A camera rides beside a robot's tool. This part sits round the tool flange and carries the camera's bracket. z = 0 is the tool face, z points away from the arm, x toward the camera.

- Tool flange: 63 mm register from z = -6.5 to 0, 67.2 across above it. The arm's end face is at z = -8.6.
- A metal adapter is bolted to the tool face: boss 59.4 across with flats 55 apart, down to a 68 shoulder at z = 9. M3 threads in both flats at x = -2, z = 3.4. This part must not get between adapter and tool face.
- The bracket is a fork that slides on along x, from x = 20: gap about 76, floor at x = 45.37 where z = 9, both drafted 1°, M4 screws through both cheeks at x = 36, z = 1.4. Each cheek has a groove at z = 5.7, 2.6 wide and 2 deep at x = 23, narrowing toward x = 43.
- Load: 0.3 kg at x = 90; allow 10 N any way.

The load is small and the shape is busy, so this is a moulded PC-ABS shell with 2.5 mm walls, a 3.5 mm top and 1.5 mm ribs, cored from below. The two shoulders beside the tongue are cored out to 2.5 mm walls too: solid, they would be up to 6 mm thick and would sink.

A 63.2 mm bore centres it on the register. Under that, a ledge lies between the tool face's edge and the adapter's shoulder, and a shaped hole lets the boss through to the metal. The ledge is 8.8 ± 0.1 mm high in a 9 mm gap, so the tool's load never passes through plastic: at 9 mm, a moulding slightly over size would hold the adapter off the tool face. Two M3 screws through thick pads reach the boss's flats, stop it from turning and hold it in the 0.2 mm of play. The top ends 0.5 mm short of the arm.

Toward the camera it narrows to a tongue that fills the fork. A wedge rib on each flank tightens in the fork's groove as the bracket slides home, so the ribs set the camera's aim and the M4 screws only hold it. Plain ribs couldn't be relied on to tighten: the tongue's end meets the fork's floor after 0.05 mm, and the ribs thicken by only 0.035 mm per mm. So two crush beads 0.2 mm high cross the underside of each rib. They touch the groove 5.7 mm before the bracket is home, and are squeezed from there on. A bead along the rib would catch the side core. Ribs inside keep the M4 nuts from turning.

Walls have 1° of draft, the shaped hole 0.6°. The screw holes and the undersides of the wedge ribs need side cores.

The part in CadQuery (millimetres):

```python
"""Camera collar. It sits on the tool flange's register, 0.2 clear of the adapter's shoulder, and is screwed to the flats of the adapter's boss.
Here the tool face is at z = -99.6 and z points toward the arm, so the brief's z is -99.6 - z."""

import math
import cadquery as cq

TOOL_LENGTH = 99.6
CLEARANCE = {2: 2.4, 2.5: 2.9, 3: 3.4, 4: 4.5, 5: 5.5, 6: 6.6, 8: 8.5}
SPIGOT_R = 34
TOOL_REGISTER = 31.5
TOOL_STEP = 6.5
HOLDER_WALL = 2.5
HOLDER_RIB = 1.5
HEAD_SINK = 2
HOLDER_DRAFT = 1
COLLAR_TOP, COLLAR_LOW, HOLDER_HALF, HOLDER_SPLIT = -91.5, -TOOL_LENGTH - 9, 43.5, 20
LEDGE_PLAY = 0.2  # from the adapter's shoulder, at COLLAR_LOW, up to the underside: the ledge must not carry the tool's load
TONGUE, TONGUE_HALF, NUT_PAD = 45.5, 38, 4.4
GUIDE, GUIDE_Z, GUIDE_THICK, GUIDE_HIGH = (23, 43), -105.3, 2.6, 2  # a wedge rib along each flank of the tongue sets the bracket's aim
CRUSH_BEAD, CRUSH_AT = (0.5, 0.2), (28, 40)  # beads across each rib's underside: width and height, and their places along x
FORK_SCREW = (36, -101)
COLLAR_SCREW = (-2, -103)
CASE_TOP = -119
BOSS_R = 29.7
BOSS_FLAT = 27.5


def tan(degrees):
    return math.tan(math.radians(degrees))


def turned(profile):
    return cq.Workplane("XZ").polyline(profile).close().revolve(360, (0, 0, 0), (0, 1, 0))


def taper(radius, start, stop, draft):
    """A round core that narrows from start to stop."""
    return turned([(0, start), (radius, start), (radius - abs(stop - start) * tan(draft), stop), (0, stop)])


def rounded_block(x, low, high, long, wide, radius, draft):
    outline = cq.Sketch().rect(long, wide).vertices().fillet(radius)
    return cq.Workplane("XY", origin=(x, 0, low)).placeSketch(outline).extrude(high - low, taper=draft)


def rib(long, thick, root, crest):
    """A rib or boss, thinnest at its crest."""
    return rounded_block(0, crest, root, long, thick, 0.4 * min(long, thick), -HOLDER_DRAFT)


def tongue(grow):
    return rounded_block((TONGUE + grow) / 2, CASE_TOP, COLLAR_TOP,
                         TONGUE + grow, 2 * (TONGUE_HALF + grow), max(2 + grow, 1), HOLDER_DRAFT)


def horseshoe(half, end):
    """The collar's outline: round at the back, cut off flat at x = end."""
    return (
        cq.Workplane("XY", origin=(0, 0, CASE_TOP))
        .moveTo(0, -half)
        .lineTo(end, -half)
        .lineTo(end, half)
        .lineTo(0, half)
        .threePointArc((-half, 0), (0, -half))
        .close()
        .extrude(COLLAR_TOP - CASE_TOP, taper=HOLDER_DRAFT)
    )


def guide_ribs(back, front):
    return (
        cq.Workplane("YZ", origin=(back, 0, 0))
        .pushPoints([(side * TONGUE_HALF, GUIDE_Z) for side in (-1, 1)])
        .rect(2 * GUIDE_HIGH, GUIDE_THICK)
        .extrude(front - back, taper=HOLDER_DRAFT)
    )


def crush_bead(x):
    """A bar right across the tongue, of which only the crests under the wedge ribs stand out; the side cores draw along it."""
    wide, high = CRUSH_BEAD
    under = GUIDE_Z - GUIDE_THICK / 2 + (x - GUIDE[0]) * tan(HOLDER_DRAFT)
    return (
        cq.Workplane("XZ")
        .polyline([(x - wide, under + high), (x, under - high), (x + wide, under + high)])
        .close()
        .extrude(TONGUE_HALF + 1.5, both=True)
    )


def adapter_boss(grow, start, stop, draft):
    """The boss's outline with its two flats, narrowing from start to stop."""
    wide, narrow = BOSS_FLAT + grow, BOSS_FLAT + grow - abs(stop - start) * tan(draft)
    flats = (
        cq.Workplane("YZ")
        .polyline([(-wide, start), (wide, start), (narrow, stop), (-narrow, stop)])
        .close()
        .extrude(40, both=True)
    )
    return taper(BOSS_R + grow, start, stop, draft).intersect(flats)


def collar_outside():
    step, seat = TOOL_STEP - TOOL_LENGTH - 0.4, TOOL_REGISTER + 0.1
    collar = horseshoe(HOLDER_HALF, HOLDER_SPLIT).faces(">Z").edges("not >X").fillet(2)
    collar = collar.union(tongue(0)).union(guide_ribs(*GUIDE))
    for x in CRUSH_AT:
        collar = collar.union(crush_bead(x))
    underside = COLLAR_LOW + LEDGE_PLAY
    below = cq.Workplane("XY", origin=(0, 0, CASE_TOP - 1)).rect(200, 200).extrude(underside - CASE_TOP + 1)
    chamfer = 0.5
    seat_end = seat + 0.1 * (1 - chamfer / (step + TOOL_LENGTH))
    flange = turned([
        (0, -TOOL_LENGTH), (seat, -TOOL_LENGTH),
        (seat_end, step - chamfer), (seat + 0.1 + chamfer, step),
        (SPIGOT_R, step), (SPIGOT_R + 0.1, COLLAR_TOP), (0, COLLAR_TOP),
    ])
    return collar.cut(below).cut(flange)


def collar_room():
    """What is cored out from below"""
    top, floor, low = COLLAR_TOP - HOLDER_WALL - 1, -TOOL_LENGTH - HOLDER_WALL, COLLAR_LOW - 1
    # the collar's own outline, so that the shoulders beside the tongue are hollow too
    room = (
        horseshoe(HOLDER_HALF - HOLDER_WALL, HOLDER_SPLIT - HOLDER_WALL)
        .union(tongue(-HOLDER_WALL))
        .intersect(cq.Workplane("XY", origin=(0, 0, low)).circle(2 * HOLDER_HALF).extrude(top - low))
        .cut(taper(TOOL_REGISTER + HOLDER_WALL + 0.3, floor, top, -2 * HOLDER_DRAFT))
        .cut(adapter_boss(HOLDER_WALL, low, floor, -HOLDER_DRAFT))
    )
    for a in (-135, -60, -20, 20, 60, 135, 180):
        room = room.cut(rib(40, HOLDER_RIB, top, low).translate((36, 0, 0)).rotate((0, 0, 0), (0, 0, 1), a))
    for x in (-4, 4):
        room = room.cut(rib(HOLDER_RIB, 100, top, low).translate((COLLAR_SCREW[0] + x, 0, 0)))
    for side in (-1, 1):
        room = room.cut(rib(14, 2 * NUT_PAD, top, low).translate((COLLAR_SCREW[0], side * HOLDER_HALF, 0)))
        room = room.cut(rib(15, 2 * NUT_PAD, top, low).translate((FORK_SCREW[0], side * TONGUE_HALF, 0)))
        # two ribs that keep an M4 nut from turning
        for x in (-4.4, 4.4):
            cheek = rib(1.2, 7, COLLAR_TOP, FORK_SCREW[1] - 4)
            room = room.cut(cheek.translate((FORK_SCREW[0] + x, side * (TONGUE_HALF - NUT_PAD), 0)))
    return room.union(adapter_boss(0.15, low, -TOOL_LENGTH, 0.6))


def pin_hole(d, depth, head):
    """A hole down from a screw's seat at z = 0, with the room for its head, as a side core leaves them."""
    return turned([(0, 50), (head / 2 + 1, 50), (head / 2, 0), (d / 2, 0), (d / 2, -depth), (0, -depth)])


def sideways(shape, x, z, half):
    """The shape at y = -half and half, with its z pointing outward."""
    return [shape.rotate((0, 0, 0), (1, 0, 0), -90 * side).translate((x, side * half, z)) for side in (-1, 1)]


def flank_holes():
    return (sideways(pin_hole(CLEARANCE[4], 5.5, 6), *FORK_SCREW, TONGUE_HALF)
            + sideways(pin_hole(CLEARANCE[3], HOLDER_HALF - HEAD_SINK - BOSS_FLAT, 6), *COLLAR_SCREW, HOLDER_HALF - HEAD_SINK))


collar = collar_outside().cut(collar_room())
for hole in flank_holes():
    collar = collar.cut(hole)

result = collar
```
